Inside a clean-room cabinet, two cross-beams carry a dryer module of about 85 kg and its 2.4 kg cassette. Each beam spans the 620 mm between two side rails of 40 mm slotted profile, whose slots have 8.2 mm mouths, 4.5 mm lips and a 20 mm chamber, with a 7 mm key hole opposite the beam's end; its top lies level with theirs, and the module's base presses on it through rims centred 160 mm either side of mid-span, where an M6 bolt comes down from above and reaches at least 30 mm below the beam's top. Either beam should take the whole 860 N, since the module may settle on one first, and 300 beams are needed a year.

The module is lowered in and bolted from above, when a nut underneath would be hard to reach. The beam therefore carries the threads itself. I saw it from the same kind of 40 mm slotted profile as the rails, in 6063-T6, so the tops come level.

Each M6 bolt drops through the 8.2 mm mouth of the top slot into the solid core, 12.2 mm down. The core is 15.6 mm thick and tapped right through. The profile's own 6.8 mm bore takes the middle of that, which leaves about 9 mm of thread. Fixed threads at 160 mm either side also spare the fitter from lining up loose slot nuts.

The ends are tapped M8, 24 mm deep, for button screws whose heads sit in the side rails' slots.

With all 860 N on one beam, bending is 430 N x 150 mm = 64,500 N mm. The section modulus is about 5,200 mm³, so the stress is 12 MPa, and the beam sags about 0.4 mm.

CAD program (CadQuery, mm):

```python
"""Bearer, along z from its mid-span, its top toward +x. Its core is tapped for the module's bolts, which go in from above."""

import cadquery as cq


def span(width, middle=0):
    return middle - width / 2, middle + width / 2


PROFILE = 40
FRAME_W = 700
RAIL_L = FRAME_W - 2 * PROFILE
SLOT_W, SLOT_LIP, SLOT_DEEP, SLOT_ROOM, CORE_D = 8.2, 4.5, 12.2, 20, 6.8  # slot 8 profile
CORE_THREAD = 24
STRIP_W, STRIP_T = 12, 1
PLINTH_W = 340
PLINTH_RIM = 20
PLINTH_BOLT_X = (PLINTH_W - PLINTH_RIM) / 2
BEARER_CORE = PROFILE - 2 * SLOT_DEEP
BEARER_THREADS = [(0, z) for z in span(2 * PLINTH_BOLT_X)]


def profile_bar(length):
    """A length of profile about z, its core tapped M8 at both ends."""
    face = PROFILE / 2
    half = [(STRIP_W / 2 + 0.1, face), (STRIP_W / 2 + 0.1, face - STRIP_T), (SLOT_W / 2, face - STRIP_T), (SLOT_W / 2, face - SLOT_LIP),
            (SLOT_ROOM / 2, face - SLOT_LIP), (SLOT_ROOM / 2, SLOT_ROOM / 2 + 2.5), (face - SLOT_DEEP - 2.5, face - SLOT_DEEP)]
    slot = (
        cq.Workplane("XY")
        .polyline([(-x, y) for x, y in half] + half[::-1])
        .close()
        .extrude(length / 2, both=True)
    )
    corners = (
        cq.Workplane("XY")
        .rarray(30, 30, 2, 2)
        .rect(6, 6)
        .extrude(length / 2, both=True)
        .edges("|Z")
        .fillet(1)
    )
    bar = cq.Workplane("XY").box(PROFILE, PROFILE, length).edges("|Z").fillet(2).cut(corners)
    for angle in (0, 90, 180, 270):
        bar = bar.cut(slot.rotate((0, 0, 0), (0, 0, 1), angle))
    return (
        bar
        .faces(">Z").workplane(origin=(0, 0, 0)).hole(CORE_D)
        .faces(">Z").workplane(origin=(0, 0, 0)).hole(8, CORE_THREAD)
        .faces("<Z").workplane(origin=(0, 0, 0)).hole(8, CORE_THREAD)
    )


threads = (
    cq.Workplane("YZ", origin=(-BEARER_CORE / 2, 0, 0))
    .pushPoints(BEARER_THREADS)
    .circle(6 / 2)
    .extrude(BEARER_CORE)
)
bearer = profile_bar(RAIL_L).cut(threads)

result = bearer
```
